Datum: x from the centreline, y back from the speaker's front, z from the circuit board's underside; mm.
- Holds a speaker's main circuit board level behind the control panel, and passes the push of plugs on to the front shell.
- Circuit board: 1.2 thick, 93 wide, with ears that make it 98 wide as far back as y 19; rear edge at y 62. Ø3.2 holes at x ±41.5, y 14 and 57. Pins and small switches hang up to 3.5 below it.
- Front shell: two Ø7 bosses at x ±53, z 0.6, piloted for 3.5 × 13 screws driven from behind. Their faces are at y 20.1 and lean back 0.6° as they rise. An upright rib 15 high beyond each boss, at x ±58.8, ends in the same leaning face. Rails above and below the board's ears, with 0.3 to 0.7 play in all, keep them from rising or sinking.
- Push: 40 N toward the rear, up to 39.5 to one side and up to 7 above the bosses' axis.
- Leads drop behind the board at y 72.
- Indoors; 60,000 a year.

The 40 N push acts along the board, so the frame must take it to two bosses without folding. Two upright lugs, 2.4 mm thick and 19 mm high, lie against the bosses and follow their lean. With the push 39.5 mm to one side, the nearer takes 40 x 92.5 / 106 = 35 N. Side walls slope down from the lugs to the rear edge and brace them.

The part is moulded in ABS and pulled straight up from its flat underside. A round hole through an upright lug would need a side core, so the screws pass through 3.8 mm slots open at the top; a wide washer bridges each slot. An open slot does not stop the frame from sliding down; the front shell's rails under the board's ears do.

The floor is 2 mm thick and U-shaped, open toward the front. Four bosses 10 mm high carry the board, which leaves 8 mm over the floor for pins. Ribs 1.5 mm thick join the bosses. The frame is 123 mm wide and ends at y 62, clear of the leads.

The part in OpenSCAD (millimetres):

```openscad
// Board carrier. A frame that the main board is screwed to; its slotted lugs are screwed to the front shell.
//
// x and y are the brief's; z is 388 higher, so the circuit board's underside is at z 388.

$fn = 96;
eps = 0.01;

WALL = 2.4;
PIN_DRAFT = 0.6;
CLEAR = 3.8;
SMALL_D = 2.9;
SMALL_PILOT = 2.3;
BOARD_Z = 388;
BOARD_T = 1.2;
BOARD_REAR = 62;
BOARD_SCREW_X = 41.5;
BOARD_SCREW_YS = [14, 57];
BOARD_SCREWS = [for (i = [-1, 1], y = BOARD_SCREW_YS) [i * BOARD_SCREW_X, y]];
CARRIER_W = 123;
CARRIER_Z = 378;
CARRIER_T = 2;
CARRIER_RIM = 2.5;
CARRIER_RAIL = 10;
LUG_Y = 20;
LUG_W = 14.7;
LUG_H = 19;
CLAMP_X = 53;
CLAMP_Z = BOARD_Z + BOARD_T / 2;
RIB_T = 1.5;

front = BOARD_SCREW_YS[0];
rear = BOARD_SCREW_YS[1];
inner = BOARD_SCREW_X - CARRIER_RAIL / 2;
depth = BOARD_REAR - LUG_Y - 1;
window_r = 3;
window_rear = rear - CARRIER_RAIL / 2 - window_r;

// Upright block, centred in x and y; each side leans in by the taper.
module drafted_block(w, l, h, taper = PIN_DRAFT) {
    d = 2 * h * tan(taper);
    linear_extrude(height = h, scale = [1 - d / w, 1 - d / l])
        square([w, l], center = true);
}

module drafted_pin(r, h) {
    cylinder(h = h, r1 = r, r2 = r - h * tan(PIN_DRAFT));
}

// The board carrier's two upright lugs; the front shell's seats follow their draft.
module carrier_lugs() {
    for (i = [-1, 1])
        translate([i * (CARRIER_W - LUG_W) / 2, LUG_Y + WALL / 2, CARRIER_Z])
            drafted_block(LUG_W, WALL, LUG_H);
}

// side walls
module walls() {
    for (i = [-1, 1])
        translate([i * (CARRIER_W - CARRIER_T) / 2, LUG_Y + 1 + depth / 2, CARRIER_Z])
            drafted_block(CARRIER_T, depth, LUG_H);
}

module slope() {
    top = CARRIER_Z + LUG_H;
    low = CARRIER_Z + CARRIER_T + CARRIER_RIM;
    rotate([90, 0, 90])
        linear_extrude(height = 2 * CARRIER_W, center = true)
            polygon([
                [LUG_Y + WALL, top],
                [BOARD_REAR, low],
                [BOARD_REAR + eps, low],
                [BOARD_REAR + eps, top + eps],
                [LUG_Y + WALL, top + eps]
            ]);
}

// Opening between the rails, wider at the top; its facets lie outside the corner arcs.
module window() {
    k = 1 / cos(180 / $fn);
    lean = tan(PIN_DRAFT);
    hull()
        for (i = [-1, 1], y = [front, window_rear])
            translate([i * (inner - window_r), y, CARRIER_Z - eps])
                cylinder(
                    h = CARRIER_T + 2 * eps,
                    r1 = k * (window_r - eps * lean),
                    r2 = k * (window_r + (CARRIER_T + eps) * lean)
                );
}

// floor
module carrier_floor() {
    difference() {
        translate([0, (LUG_Y + BOARD_REAR) / 2, CARRIER_Z])
            drafted_block(CARRIER_W, BOARD_REAR - LUG_Y, CARRIER_T);
        window();
    }
    // rails, rounded around the front bosses
    for (i = [-1, 1])
        hull()
            for (y = [front, window_rear])
                translate([i * BOARD_SCREW_X, y, CARRIER_Z])
                    drafted_pin(CARRIER_RAIL / 2, CARRIER_T);
}

// ribs between the bosses
module rear_rib() {
    translate([0, rear, CARRIER_Z])
        drafted_block(CARRIER_W - CARRIER_T, RIB_T, CARRIER_T + CARRIER_RIM);
}

module side_ribs() {
    for (i = [-1, 1])
        translate([i * BOARD_SCREW_X, (front + rear) / 2, CARRIER_Z])
            drafted_block(RIB_T, rear - front, CARRIER_T + CARRIER_RIM);
}

module bosses() {
    for (p = BOARD_SCREWS)
        translate([p[0], p[1], CARRIER_Z])
            drafted_pin(SMALL_D + 0.2, BOARD_Z - CARRIER_Z);
}

module pilots() {
    h = BOARD_Z - CARRIER_Z;
    r = SMALL_PILOT / 2 + 0.05;
    for (p = BOARD_SCREWS)
        translate([p[0], p[1], CARRIER_Z - eps])
            cylinder(
                h = h + 2 * eps,
                r1 = r - (h + eps) * tan(PIN_DRAFT),
                r2 = r + eps * tan(PIN_DRAFT)
            );
}

// slots, open at the top
module slots() {
    for (i = [-1, 1])
        translate([i * CLAMP_X, LUG_Y, CLAMP_Z - CLEAR / 2])
            drafted_block(CLEAR, 3 * WALL, LUG_H, -PIN_DRAFT);
}

difference() {
    union() {
        difference() {
            walls();
            slope();
        }
        carrier_lugs();
        carrier_floor();
        rear_rib();
        side_ribs();
        bosses();
    }
    pilots();
    slots();
}
```
